- Use: the fixed middle of a drone's rotor boom, under the wing. A folding arm continues it at each end.
- Datum: midway between the two rotors; y aft.
- Rotors: at y -575 and 575, each lifting up to 95 N.
- Folding joints: shoulders at y -156 and 266. Their spigots reach 36 mm inside and are made to suit the bore. Each has an upright 4.1 mm cross hole, 9 mm from the shoulder.
- Arms and wing mount are made for 40 mm outside diameter.
- Wing mount: two upright 8 mm posts run right through, at y -95 and 105.
- Leads: a bundle 16.5 mm across enters from above at y 11.
- Outdoors; two per aircraft, 120 a year.

The outside is fixed at 40 mm, so the questions are material and wall. This tube is short and full of holes. A carbon tube would be lighter but can split from drilled edges, so I take drawn aluminium 6061-T6 with a 1 mm wall. At 422 mm it weighs about 140 g.

With both rotors at full thrust, the part between the posts bends with 95 × 0.48 = 46 N m. The weakest section is at the lead hole, which takes 19 mm out of the top wall to leave room for a grommet. Stress there is about 64 MPa. Even three times that at the hole's edge stays under the yield of 240.

The tube is sawn to length and drilled in a jig. Posts get 8.2 mm holes and cross pins 4.1 mm, all parallel. They set both rotors' lean to the wing, so one jig must hold the tube for all of them. Paint finishes it.

The part in CadQuery (millimetres):

```python
"""Boom tube.  The origin lies on its axis, amid the rotors."""

import cadquery as cq

FIT = 0.2  # play of the posts in their holes
WING_AT = cq.Location((0, -45, 394), (1, 0, 0), -1)
CABLE_WAY = (56, 8)
BOOM_SCREWS = (-95, 105)
POST_D = 8
BOOM_D = 40
BOOM_WALL = 1
BOOM_WIRE_HOLE = 19
FOLD_Y = (-180, 290)
FOLD_NECK = 24
CROSS_PIN_HOLE = 4.1
CROSS_PIN_Z = (-33, 10)


def wing_point(x, y, z):
    return (WING_AT * cq.Location((x, y, z))).toTuple()[0]


BOOM_WIRE_Y = wing_point(0, CABLE_WAY[0], 0)[1]
BOOM_TUBE = (FOLD_Y[0] + FOLD_NECK, FOLD_Y[1] - FOLD_NECK)
BOOM_PINS = (FOLD_Y[0] - CROSS_PIN_Z[0], FOLD_Y[1] + CROSS_PIN_Z[0])

result = (
    cq.Workplane("XZ", origin=(0, BOOM_TUBE[0], 0))
    .circle(BOOM_D / 2)
    .circle(BOOM_D / 2 - BOOM_WALL)
    .extrude(BOOM_TUBE[0] - BOOM_TUBE[1])
    .copyWorkplane(cq.Workplane("XY"))
    .pushPoints([(0, y) for y in BOOM_SCREWS])
    .circle((POST_D + FIT) / 2)
    .extrude(BOOM_D, both=True, combine="cut")
    .pushPoints([(0, y) for y in BOOM_PINS])
    .circle(CROSS_PIN_HOLE / 2)
    .extrude(BOOM_D, both=True, combine="cut")
    .pushPoints([(0, BOOM_WIRE_Y)])
    .circle(BOOM_WIRE_HOLE / 2)
    .extrude(BOOM_D, combine="cut")
)
```
